- Fixed half of a battery connector: carries 20 A from the pack to a cord, through 2,500 dockings.
- Datum: outer face of the housing's front wall, at the pole's height.
- In front: spring contacts made for a 1.5 mm blade grip it 8.1 mm out. They sit behind a slot 2.4 wide and 9 mm high, in a chamber that ends 20 mm out.
- Front wall: 2.5 mm thick, with a slot 1.7 mm wide, open at the top and reaching 4.8 mm below the datum.
- Inside the housing: floor 15 mm below, lid 7.5 mm above. A 1.7 mm wide fork ends 12.1 mm behind the face.
- The cord's 3.3 mm² core arrives 4.5 mm below the datum.
- Push and pull: about 10 N. Spray can reach it when the pack is off.
- 40,000 a year, two per rail.

A flat piece that drops into its slots from above needs no fastener. It is blanked from 1.5 mm brass, which conducts well and is stiff enough to stand free. Tumbling rounds the edges so that they do not scrape the contacts, and silver over nickel keeps the resistance low.

The tongue is 8 mm high, a section of 12 mm² for 20 A. It projects 14 mm, so its tip passes the contacts' grip by 6 mm. Radii of 3 mm at the tip help it enter.

Behind the wall the blade widens to 22.5 mm, the full height between floor and lid, so it cannot rock. Its lower shoulder bears on the wall when the pack is pulled off (the upper one faces the open slot), and its back edge bears on the fork when the pack goes on.

A 2.8 mm eye, level with the cord, takes the core for soldering.

The part in build123d (millimetres):

```python
"""Contact blade. x runs back from the front wall's outer face, y runs up; the datum is at (0, 18)."""

from build123d import *

WALL = 3
RAIL_WALL = 2.6
HOUSING_H = 25.5
BUSH_Z = 13.5
POLE_Z = 18
BLADE_T, BLADE_H, BLADE_OUT, BLADE_ROOT = 1.5, 8, 14, 12


def outline(corners, inset=0):
    """A polygon, rounded at the corners that have a radius."""
    turn = sum(a[0] * b[1] - a[1] * b[0] for a, b in zip(corners, corners[1:] + corners[:1]))
    with BuildSketch() as shape:
        Polygon(*[c[:2] for c in corners[:: 1 if turn > 0 else -1]], align=None)
        for u, v, radius in (c for c in corners if len(c) == 3):
            fillet(shape.vertices().sort_by_distance((u, v, 0))[0], radius)
        if inset:
            offset(amount=-inset, kind=Kind.INTERSECTION)
    return shape.sketch


BLADE_BACK = RAIL_WALL + 0.1
BLADE = [(-BLADE_OUT, POLE_Z - BLADE_H / 2, 3), (BLADE_BACK, POLE_Z - BLADE_H / 2, 0.8), (BLADE_BACK, WALL, 0.8), (BLADE_ROOT, WALL, 0.8),
         (BLADE_ROOT, HOUSING_H, 0.8), (BLADE_BACK, HOUSING_H, 0.8), (BLADE_BACK, POLE_Z + BLADE_H / 2, 0.8), (-BLADE_OUT, POLE_Z + BLADE_H / 2, 3)]
BLADE_EYE, CORE_HOLE = (6.5, BUSH_Z), 2.8  # level with the cord

with BuildPart() as blade:
    with BuildSketch():
        add(outline(BLADE))
        with Locations(BLADE_EYE):
            Circle(CORE_HOLE / 2, mode=Mode.SUBTRACT)
    extrude(amount=BLADE_T)

result = blade.part
```
